The nut turns the motion of a polished stainless two-start Tr10 x 4 screw, at up to 900 rpm, into the travel of a syringe pump's carriage. From the carriage's underside, it enters a 16 mm bore upwards and finds M2.5 threads 10.5 mm each side of the axis; a 15 mm wide spring stands on its top, 8 mm up, and presses it down with 68 N, while a keyed second nut holds the spring's other end. A fixed stop comes within 7.5 mm of the underside at the end of the stroke, bushing bores begin 14.7 mm from the axis, the syringe adds 100 N downwards through the carriage, or 320 N in a stall, and 600 nuts are needed a year.

The syringe presses the carriage down on the nut, so a flange under the carriage takes that load directly. Two M2.5 screws keep the nut from turning and hold it against the carriage. The flange is 26 mm across, clear of the bushing bores, and 4 mm thick, which leaves 3.5 mm to the stop.

Phosphor bronze runs well on polished stainless steel. The nut is turned from bar and threaded right through. Its 12 mm length holds six thread turns of about 28 mm² each. In a stall they carry (320 + 68) / 170 = 2.3 MPa, and in duty 1.0 MPa.

The 15.95 mm body centres in the bore with little play, and its chamfered top enters easily. That flat top also seats the spring.

The screw holes are drilled at a set angle to the thread. With holes at random, the seated nut could leave the spring up to 1 mm too long or too short, because the second nut is keyed.

The model, in CadQuery:

```python
"""Lead nut. z = 0 is the flange's lower face, so the carriage's underside is at z = 4; THREAD_Z, CARRIAGE_Z and NUT_Z are heights in the pump."""

import math
import cadquery as cq

THREAD_PITCH = 2
LEAD = 4
THREAD_TIP = 0.65
THREAD_ANGLE = 30
NUT_BORE, NUT_ROOT = 8, 10.5
THREAD_Z = (26, 133)
NUT_D, NUT_LENGTH, NUT_FLANGE_D, NUT_FLANGE_T, NUT_SCREW_X = 15.95, 12, 26, 4, (-10.5, 10.5)
CARRIAGE_Z = (97, 136)
NUT_Z = CARRIAGE_Z[0] - NUT_FLANGE_T
CLEAR = {2: 2.2, 2.5: 2.9, 3: 3.4, 4: 4.5}
LEAD_IN = 0.3


def thread_grooves(root_r, mouth_r, first, last):
    """One turn of the trapezoidal groove at each pitch; the middle of the first one starts at z = first on +x."""
    mouth = THREAD_TIP + 2 * abs(mouth_r - root_r) * math.tan(math.radians(THREAD_ANGLE / 2))
    turn = (
        cq.Workplane("XZ")
        .polyline([(root_r, -THREAD_TIP / 2), (mouth_r, -mouth / 2), (mouth_r, mouth / 2), (root_r, THREAD_TIP / 2)])
        .close()
        .sweep(cq.Wire.makeHelix(LEAD, LEAD, root_r), isFrenet=True, clean=False)
        .val()
    )
    count = int((last - first) / THREAD_PITCH) + 1
    return cq.Workplane("XY").newObject(
        [turn.moved(cq.Location((0, 0, first + k * THREAD_PITCH))) for k in range(count)]
    )


def nut_phase(seat_z):
    """The grooves of a nut that stands at seat_z lie half a pitch off the screw's."""
    return (THREAD_Z[0] + THREAD_PITCH / 2 - seat_z) % THREAD_PITCH


def nut_grooves(seat_z, length):
    return thread_grooves(NUT_ROOT / 2, NUT_BORE / 2 - 0.1, nut_phase(seat_z) - LEAD - THREAD_PITCH, length + 1)


nut = (
    cq.Workplane("XY")
    .circle(NUT_FLANGE_D / 2)
    .extrude(NUT_FLANGE_T)
    .union(cq.Workplane("XY").circle(NUT_D / 2).extrude(NUT_LENGTH))
    .faces(">Z")
    .edges()
    .chamfer(LEAD_IN)
    .faces(">Z")
    .workplane()
    .hole(NUT_BORE)
    .pushPoints([(x, 0) for x in NUT_SCREW_X])
    .hole(CLEAR[2.5])
    .cut(nut_grooves(NUT_Z, NUT_LENGTH))
)

result = nut
```
